An air nozzle bar spans a coating machine between two round posts, and users set its height by hand. At each post something has to grip and let go with one hex key. Two per machine, 120 a year.

Datum: the post's axis, and the underside of the arm that carries the bar. The post is bright steel, 12.64 across, and runs on up past the arm.

The arm is 8 thick and 22 wide. It starts 11 from the axis and runs inward. Two M4 screws come down through it, 19 and 32 from the axis, and reach 6.5 below it.

Allow 1 kg for the whole bar, so each post carries 5 N. It must also stay put when someone leans a hand on it: take 50 N down at each post. Outward, the machine's deck ends 30 from the axis. Solvent is wiped over everything.

A slit block grips all round and doesn't mark the post as a set screw would. I mill it from 6061, 22 wide like the arm and 14 high, and anodise it against wiping.

The bore is reamed to 12.7 H7, so the open clamp slides with 0.06 of play. A slit 1.6 wide runs from the bore to the outer end, 19 from the axis. One M4 screw crosses it 12.5 from the axis; its head is sunk 4.5 deep, and the thread lies beyond the slit.

At 1.5 N·m the screw pulls about 1.9 kN. If only a third of that reaches the post, friction of 0.15 on two sides still holds about 190 N, against the 55 needed.

Inward, the block runs to 40 from the axis, which leaves 8 beyond the second arm screw.

The model, in CadQuery:

```python
"""Post clamp. A slit block that sets the nozzle bar's height; the post runs through its origin."""

import cadquery as cq

PITCH = {3: 0.5, 4: 0.7, 5: 0.8, 6: 1, 8: 1.25}
CLEARANCE = {3: 3.4, 4: 4.5, 5: 5.5, 6: 6.6, 8: 9}
COUNTERBORE = {3: 6.5, 4: 8, 5: 9.5, 6: 11}
LEAD_IN = 0.5  # chamfer at the mouth of each seat
POST_D = 12.7
CLAMP_W, CLAMP_H, CLAMP_IN, CLAMP_OUT, CLAMP_SCREW_Y, CLAMP_SLIT = 22, 14, 40, 19, 12.5, 1.6
ARM_ROOT_SCREWS = (-19, -32)


def turned(outline):
    """The solid that an outline of (radius, z) sweeps about z."""
    return cq.Workplane("XZ").polyline(outline).close().revolve(360, (0, 0), (0, 1))


def tap(m, engaged):
    """Blind tapped hole for a screw that goes in so far: the thread runs on 1.5 pitches, the drill 2 more."""
    core, thread = (m - PITCH[m]) / 2, engaged + 1.5 * PITCH[m]
    deep = thread + 2 * PITCH[m]
    return turned(
        [(0, 0), (m / 2, 0), (m / 2, -thread), (core, -thread), (core, -deep), (0, -deep - 0.6 * core)]
    )


def seat(d, depth):
    """Reamed or bored hole, H7, with a lead-in at its lower mouth."""
    return turned(
        [(0, -depth), (d / 2 + LEAD_IN, -depth), (d / 2, -depth + LEAD_IN), (d / 2, 0), (0, 0)]
    )


clamp = (
    cq.Workplane("XY", origin=(0, -CLAMP_IN, -CLAMP_H))
    .box(CLAMP_W, CLAMP_IN + CLAMP_OUT, CLAMP_H, centered=(True, False, False))
    .edges("|Z")
    .chamfer(1)
)
clamp = clamp.cut(seat(POST_D, CLAMP_H))

slit = cq.Workplane("XY", origin=(0, 0, -CLAMP_H)).box(
    CLAMP_SLIT, CLAMP_OUT, CLAMP_H, centered=(True, False, False)
)
clamp = clamp.cut(slit)

side = cq.Workplane("YZ", origin=(CLAMP_W / 2, 0, 0))
screw = [(CLAMP_SCREW_Y, -CLAMP_H / 2)]
clamp = clamp.copyWorkplane(side).pushPoints(screw).hole(4, CLAMP_W)  # M4 beyond the slit
clamp = (
    clamp.copyWorkplane(side)
    .pushPoints(screw)
    .cboreHole(CLEARANCE[4], COUNTERBORE[4], 4.5, CLAMP_W / 2)
)

for y in ARM_ROOT_SCREWS:
    clamp = clamp.cut(tap(4, 6.5).translate((0, y, 0)))

result = clamp
```
